This shelf at the front of a rover carries hand controls and steadies the camera mast.

Datum: the mast clamp's flat rear face, on the centreline, and the tops of the shelf's posts. Distances run rearward, then to each side.

- Posts: six, M8, at (83, ±55), (193, ±115) and (298, ±60) mm.
- Mast clamp: 92 wide, 40 high; two M8 bolts at ±33 mm, 53 mm above the post tops. Up to 320 N in any level direction.
- Joystick: base 190 long, 200 wide, centred at 123 mm; four M5 from below at (108 and 138, ±70).
- Radio receiver: 110 long, 70 wide; two M4 from above at 303 and 403 mm, 160 mm to the right.
- Stop button: 22 mm thread, at 363 mm, 50 mm to the left.
- An antenna foot begins at 484 mm.
- Sun and dust; one a year.

One folded plate can be both table and mast support. A 92 mm wide tab turns up at the front and lies flat on the whole clamp.

The mast's pull sets the thickness. 320 N acts 50 mm above the plate's middle and bends the tab's root: 16,000 / (92 × 6² / 6) = 29 MPa at 6 mm. At 3 mm it would be 116 MPa and eight times the sway, which the camera would see. Six millimetres also holds M4 threads for the receiver, so that needs no nuts.

In plan the shelf is 280 mm wide in front, enough for the joystick, and 400 behind, where the receiver reaches 195 mm from the centreline. It ends 418 mm back, clear of the antenna.

I choose aluminium 5052 because it folds well. An 8 mm inside radius is tight for 6 mm plate, so a trial strip is bent first. The blank is laser-cut, folded once, then drilled and tapped.

CAD program (CadQuery, mm):

```python
"""Front shelf. z = 0 is its underside, and x = 0 the outer face of the tab that holds the mast."""

import cadquery as cq

BOTH = (1, -1)


def corners(a, b):
    return [(i * a, j * b) for i in BOTH for j in BOTH]


CLEAR = {5: 5.5, 8: 9}
SWITCH_D = 22
CASE_FLANGE = 10
CASES = {"Radio stop": (110, 70, 58)}
SHELF_Z, SHELF_T, SHELF_OUTLINE = 805, 6, [(455, 140), (230, 200), (70, 200)]  # left half
SHELF_POSTS = [(x, s * y) for x, y in ((405, 55), (295, 115), (190, 60)) for s in BOTH]
TAB_W, TAB_TOP, TAB_R = 92, 885, 8
JOYSTICK_AT, JOYSTICK_SCREWS = (365, 0), corners(15, 70)
SHELF_UNITS = {"Radio stop": [(135, -160, 0)]}
SHELF_BUTTON = (125, 50)
MAST_X = 522
CLAMP_L = 68
CLAMP_Y = 33
CLAMP_LEVELS = (490, 858)
CLAMP_X = MAST_X - CLAMP_L / 2


def mirrored(left_half):
    return [*left_half, *[(x, -y) for x, y in reversed(left_half)]]


def case_holes(kind):
    length, width, _ = CASES[kind]
    reach = (length - CASE_FLANGE) / 2
    return corners(reach, width / 2 - 12) if width > 90 else [(reach, 0), (-reach, 0)]


def unit_screws(units):
    return [
        (cq.Location((x, y, 0), (0, 0, 1), turn) * cq.Location((*hole, 0))).toTuple()[0][:2]
        for kind, spots in units.items()
        for x, y, turn in spots
        for hole in case_holes(kind)
    ]


JOYSTICK_BOLTS = [(JOYSTICK_AT[0] + x, JOYSTICK_AT[1] + y) for x, y in JOYSTICK_SCREWS]


def on_shelf(spots):
    return [(x - CLAMP_X, y) for x, y in spots]


shelf = (
    cq.Workplane("XY")
    .polyline(on_shelf(mirrored(SHELF_OUTLINE)))
    .close()
    .extrude(SHELF_T)
    .edges("|Z")
    .fillet(10)
)
drilled = {
    CLEAR[8]: SHELF_POSTS,
    CLEAR[5]: JOYSTICK_BOLTS,
    4: unit_screws(SHELF_UNITS),
    SWITCH_D + 0.3: [SHELF_BUTTON],
}
for diameter, spots in drilled.items():
    shelf = shelf.cut(cq.Workplane("XY").pushPoints(on_shelf(spots)).circle(diameter / 2).extrude(SHELF_T))

tab_start = SHELF_OUTLINE[0][0] - CLAMP_X - 5
tab_height = TAB_TOP - SHELF_Z
bend = TAB_R + SHELF_T  # outside radius
tab = (
    cq.Workplane("XZ")
    .moveTo(tab_start, 0)
    .lineTo(-bend, 0)
    .tangentArcPoint((0, bend), relative=False)
    .lineTo(0, tab_height)
    .lineTo(-SHELF_T, tab_height)
    .lineTo(-SHELF_T, bend)
    .tangentArcPoint((-bend, SHELF_T), relative=False)
    .lineTo(tab_start, SHELF_T)
    .close()
    .extrude(TAB_W / 2, both=True)
)
clamp_holes = (
    cq.Workplane("YZ")
    .pushPoints([(s * CLAMP_Y, CLAMP_LEVELS[1] - SHELF_Z) for s in BOTH])
    .circle(CLEAR[8] / 2)
    .extrude(-SHELF_T)
)

result = shelf.union(tab).cut(clamp_holes)
```
